The outer side of an adjustable prosthetic socket is a bendable nylon panel, 3.5 mm thick and curved to an oval about 114 mm across at the bottom and 135 mm near the knee. It needs a backing on its inner face that spreads the pull of two buckles, about 300 N each, and ties the panel to the cup below. Places are angles from the front and heights from the cup's underside. The buckles are centred at 86°, 171 mm and at 112°, 92 mm, each with two M6 screws 20 mm apart; one more M6 screw joins the cup at 104°, 19 mm, between two ribs inside the cup that meet its wall at about 80° and 124° and reach 34 mm up. Their nuts press into 8 mm holes from inside. A window in the panel, 189 to 280 mm up and from 53° to 116°, shows the backing and should carry an oval badge. Padding lies inside. The panel's edges must stay free to bend. 1,500 a year, used wet.

The panel must bend at its edges but not at its screws, so the backing covers only the middle of the side. It is 3 mm of glass-filled nylon, moulded to the panel's inner curve with 0.06 mm between them.

The outline starts about 10 mm up, inside the cup, narrow round the side screw. It widens backward to 131° at the lower buckle, so that both of the buckle's screws have material behind them, and draws in again above. It ends at 287 mm, just over the window, whose edge it closes all round.

The nuts' knurls need a firm wall, which the filled nylon gives. The five 8 mm holes are drilled after moulding, each square to the curved surface, where cores would need a slide apiece. The badge is an oval rim, 55 × 37 mm, 2 mm wide and raised 1.2 mm into the window. The lowest tip is cut flat for the gate.

The part in CadQuery (millimetres):

```python
"""Outer stiffener."""

import math
import cadquery as cq

SOCKET = [(0, -47, 34, 45), (24, -61, 46, 55), (36, -67, 52, 57), (60, -70, 53, 58), (164, -82, 58, 65), (220, -87, 58, 68), (290, -94, 53, 68), (324, -89, 40, 59), (356, -78, 21, 50)]
WING, WING_RISE = 45, (205, 250)  # above the calf the rear half of the oval is so much longer: the wings run back beside the knee, and it can bend
WALL = 3.5  # cup, panels and front shell
LAP = 0.06  # between two layers that lie on each other
STIFFENER_T = 3
LINING = -WALL - LAP  # outer face of what lies just inside the panels
GATE_FLAT = 1.6  # taken off the lowest tip of a plate, where its gate is cut
BADGE_AT, BADGE_SIZE, BADGE_H, BADGE_RIM = (87, 251), (55, 37), 1.2, 2
STIFFENER = [(104, 8), (94, 12), (89, 24), (83, 48), (73, 82), (62, 125), (54, 156), (50, 200), (46, 248), (50, 272), (67, 284), (90, 287), (110, 287), (120, 273), (121, 241), (117, 216)]
OUTER_STIFFENER = STIFFENER + [(112, 190), (113, 150), (125, 116), (131, 88), (123, 48), (118, 24), (114, 12)]  # backs the lower buckle
SIDE_SCREW = (104, 19)
BARREL_HOLE = 8
BUCKLES = [(-86, 171), (-112, 92)]  # upper, lower: midway between each base's screws
BUCKLE_R, BUCKLE_ROLL = 75, -2.5
BASE_SCREWS = (-33, -13)


def sin(angle):
    return math.sin(math.radians(angle))


def cos(angle):
    return math.cos(math.radians(angle))


def smoothed(rows):
    """Rows of sizes, with the corners between them rounded off."""
    for _ in range(5):
        rows = [rows[0], *(tuple(u + (v - u) * t for u, v in zip(a, b)) for a, b in zip(rows, rows[1:]) for t in (0.25, 0.75)), rows[-1]]
    return rows


SOCKET_ROWS = smoothed(SOCKET)


def eased(value, start, end):
    """Rises smoothly from 0 at start to 1 at end."""
    t = min(max((value - start) / (end - start), 0), 1)
    return t * t * (3 - 2 * t)


def socket_row(h):
    rows = SOCKET_ROWS
    k = min(max(sum(row[0] <= h for row in rows), 1), len(rows) - 1)
    t = (h - rows[k - 1][0]) / (rows[k][0] - rows[k - 1][0])
    return [u + (v - u) * t for u, v in zip(rows[k - 1][1:], rows[k][1:])]


def socket_oval(h, off=0):
    """Centre and half axes of the ellipse at height h that stands off the socket's outer face by off."""
    grow = [off * math.hypot(1, (v - u) / 10) for u, v in zip(socket_row(h - 5), socket_row(h + 5))]
    front, rear, side = (size + way * by for size, way, by in zip(socket_row(h), (-1, 1, 1), grow))
    return (front + rear) / 2, (rear - front) / 2, side


def wing(h, behind):
    return WING * eased(h, *WING_RISE) * behind


def on_socket(angle, h, off=0):
    centre, a, b = socket_oval(h, off)
    radius = 1 / math.hypot(cos(angle) / (a + wing(h, cos(angle) < 0)), sin(angle) / b)
    return cq.Vector(centre - radius * cos(angle), -radius * sin(angle), h)


def seat(angle, h):
    """A plane that touches the socket there: z outward, y upward."""
    along = (on_socket(angle + 1, h) - on_socket(angle - 1, h)).normalized()
    return cq.Plane(on_socket(angle, h), along, along.cross(on_socket(angle, h + 3) - on_socket(angle, h - 3)))


def socket_body(off=0):
    """The socket as a solid, larger all round by off."""
    sections = []
    for h in range(-10, 361, 10):
        centre, a, b = socket_oval(h, off)
        points = [cq.Vector(centre + (a + wing(h, cos(turn) > 0)) * cos(turn), b * sin(turn), h) for turn in range(0, 360, 24)]
        edge = cq.Edge.makeSpline(points, periodic=True, parameters=list(range(16)))
        sections.append(cq.Wire.assembleEdges([edge]))
    return cq.Workplane(obj=cq.Solid.makeLoft(sections))


def curve(points, outline):
    """A closed spline through points, paced like the outline (a degree there is about 1.1 mm)."""
    pace = [0]
    for a, b in zip(outline, outline[1:] + outline[:1]):
        pace.append(pace[-1] + math.hypot(((b[0] - a[0] + 180) % 360 - 180) * 1.1, b[1] - a[1]))
    return cq.Edge.makeSpline(points, periodic=True, parameters=pace)


def trim(outline, facing, off=0):
    """A tapered prism that cuts an outline out of the socket's wall, seen from the angle facing."""
    spots = [on_socket(*spot, off) for spot in outline]
    middle = sum(spots, cq.Vector()) * (1 / len(spots))
    view = cq.Plane((socket_oval(middle.z)[0], 0, middle.z), (sin(facing), -cos(facing), 0), (-cos(facing), -sin(facing), 0))
    across = view.toLocalCoords(middle).x

    def carried(point, depth):
        u, v, w = view.toLocalCoords(point).toTuple()
        return view.toWorldCoords((across + (u - across) * (depth + 70) / (w + 70), v * (depth + 500) / (w + 500), depth))

    ends = [cq.Wire.assembleEdges([curve([carried(spot, depth) for spot in spots], outline)]) for depth in (-5, 100)]
    return cq.Workplane(obj=cq.Solid.makeLoft(ends, True))


def gate_height(outline):
    return min(h for _, h in outline) + GATE_FLAT


def plate_trim(outline, facing, off):
    below = cq.Workplane("XY", origin=(0, 0, gate_height(outline))).rect(400, 400).extrude(-100)
    return trim(outline, facing, off).cut(below)


def wall_hole(place, d):
    """A hole through the socket's wall, square to it."""
    return cq.Workplane(place).workplane(offset=-14).circle(d / 2).extrude(24)


def buckle_seats():
    """The screws that hold the panel on its stiffener, under the curved bases of the buckles."""
    seats = []
    for spot in BUCKLES:
        for way in BASE_SCREWS:
            turn = math.degrees((way - sum(BASE_SCREWS) / 2) / BUCKLE_R)
            seats.append(cq.Plane(
                cq.Location(seat(*spot))
                * cq.Location((0, 0, LAP - BUCKLE_R))
                * cq.Location((0, 0, 0), (0, 0, 1), BUCKLE_ROLL)
                * cq.Location((0, 0, 0), (0, 1, 0), turn)
                * cq.Location((0, 0, BUCKLE_R))
            ))
    return seats


def stiffener_skin():
    """The layer under the panel, with the badge's oval rim raised on it."""
    badge = (
        cq.Workplane(cq.Plane(on_socket(*BADGE_AT) + cq.Vector(0, 25, 0), (1, 0, 0), (0, -1, 0)))
        .ellipse(BADGE_SIZE[0] / 2, BADGE_SIZE[1] / 2, rotation_angle=2)
        .ellipse(BADGE_SIZE[0] / 2 - BADGE_RIM, BADGE_SIZE[1] / 2 - BADGE_RIM, rotation_angle=2)
        .extrude(40)
        .intersect(socket_body(LINING + BADGE_H))
    )
    return socket_body(LINING).union(badge)


part = (
    stiffener_skin()
    .intersect(plate_trim(OUTER_STIFFENER, 90, LINING))
    .cut(socket_body(LINING - STIFFENER_T))
    .mirror("XZ")
)
for place in (*buckle_seats(), seat(-SIDE_SCREW[0], SIDE_SCREW[1])):
    part = part.cut(wall_hole(place, BARREL_HOLE))

result = part
```
